- Closes the rear of a robot's base and carries its connections. IP65; it also earths the base.
- Datum: the base's middle at foot level; x across as seen from inside, y up.
- Base opening: x ±50, y 26 to 154, gasketed round its edge. M4 threads at x ±57.5, y 24, 90 and 156.
- Multipole socket at (24,80): body 34 × 64, four M4 screws on 32 × 83.
- Air union, 10 mm thread, at (34,142).
- Battery board at (−25,116), inside: four M3 screws on 32 × 48.
- M4 earth points: inside at (12,143), outside at (−8,34). Battery clip, M4, at (−15,55).
- Plugging and unplugging load the socket by hand.
- Yearly need: 1,000.

A flat plate does the whole job, so it is laser cut from 3 mm aluminium 5052. It measures 126 × 154 mm, which takes the six base screws outside the gasket. It stays bare, because paint or anodising would insulate the earth path.

Three millimetres is too thin for good M4 threads. The plate therefore has plain round holes for closed self-clinching parts: 5.4 mm for five nuts, 4.2 mm for four standoffs and 4 mm for two studs. Closed parts leave no thread open to water. These holes are drilled in a jig, since clinching needs a truer hole than the laser leaves.

The socket's window is 35 × 65 mm with 3 mm corners, and the air union gets 10.3 mm.

The part in build123d (millimetres):

```python
"""Connector plate."""

import math
from build123d import *

CLEARANCE = {3: 3.4, 4: 4.5, 5: 5.5, 6: 6.6, 8: 9, 10: 11}


def tangents(circles):
    """For each circle (x, y, radius), the direction square to the string that runs on to the next one."""
    pairs = zip(circles, [*circles[1:], circles[0]])
    return [math.atan2(y1 - y0, x1 - x0) - math.acos((r0 - r1) / math.hypot(x1 - x0, y1 - y0)) for (x0, y0, r0), (x1, y1, r1) in pairs]


def outline(circles, grow=0):
    """The face inside a string laid anticlockwise round circles (x, y, radius); a negative radius is a hollow corner."""
    angles, arcs = tangents(circles), []
    for (x, y, r), start, end in zip(circles, [angles[-1], *angles], angles):
        sweep = (end - start) % math.tau - (math.tau if r < 0 else 0)
        arcs.append([Vector(x + (r + grow) * math.cos(a), y + (r + grow) * math.sin(a)) for a in (start, start + sweep / 2, end)])
    runs = [(Edge.make_three_point_arc(*arc), Edge.make_line(arc[2], following[0])) for arc, following in zip(arcs, [*arcs[1:], arcs[0]])]
    return Face(Wire([edge for run in runs for edge in run]))


def oblong(x0, x1, y0, y1, r):
    """The corner circles of a rounded rectangle."""
    return (x0 + r, y0 + r, r), (x1 - r, y0 + r, r), (x1 - r, y1 - r, r), (x0 + r, y1 - r, r)


REAR_PLATE = oblong(-63, 63, 13, 167, 8)
REAR_THICKNESS = 3
REAR_SCREWS = tuple((y, z) for y in (-57.5, 57.5) for z in (24, 90, 156))
SOCKET_AT, SOCKET_CUTOUT, SOCKET_HOLES = (24, 80), (35, 65), (32, 83)  # size 10B bulkhead housing
SOCKET_SPOTS = [(SOCKET_AT[0] + x * SOCKET_HOLES[0] / 2, SOCKET_AT[1] + y * SOCKET_HOLES[1] / 2) for x in (-1, 1) for y in (-1, 1)]
AIR_AT, AIR_D = (34, 142), 10
EARTH_AT = (12, 143)
EARTH_SCREW_AT = (-8, 34)
BOARD_AT = (-25, 116)
BOARD_HOLES = (32, 48)
BOARD_SPOTS = [(x * BOARD_HOLES[0] / 2, y * BOARD_HOLES[1] / 2) for x in (-1, 1) for y in (-1, 1)]
STANDOFF_SPOTS = [(BOARD_AT[0] + x, BOARD_AT[1] + y) for x, y in BOARD_SPOTS]
CELL_AT = (-30, 55)
CLIP_AT = (CELL_AT[0] + 15, CELL_AT[1])
CLINCH_HOLE = 5.4
STANDOFF_HOLE = 4.2
STUD = (4, 12)
CLINCH_SPOTS, STUD_SPOTS = [*SOCKET_SPOTS, EARTH_SCREW_AT], [EARTH_AT, CLIP_AT]
CLINCH_SEATS = ((CLINCH_SPOTS, CLINCH_HOLE), (STANDOFF_SPOTS, STANDOFF_HOLE), (STUD_SPOTS, STUD[0]))

with BuildPart() as part:
    with BuildSketch():
        add(outline(REAR_PLATE))
        with Locations(SOCKET_AT):
            RectangleRounded(*SOCKET_CUTOUT, 3, mode=Mode.SUBTRACT)
        for spots, d in ((REAR_SCREWS, CLEARANCE[4]), *CLINCH_SEATS, ([AIR_AT], AIR_D + 0.3)):
            with Locations(*spots):
                Circle(d / 2, mode=Mode.SUBTRACT)
    extrude(amount=REAR_THICKNESS)

result = part.part
```
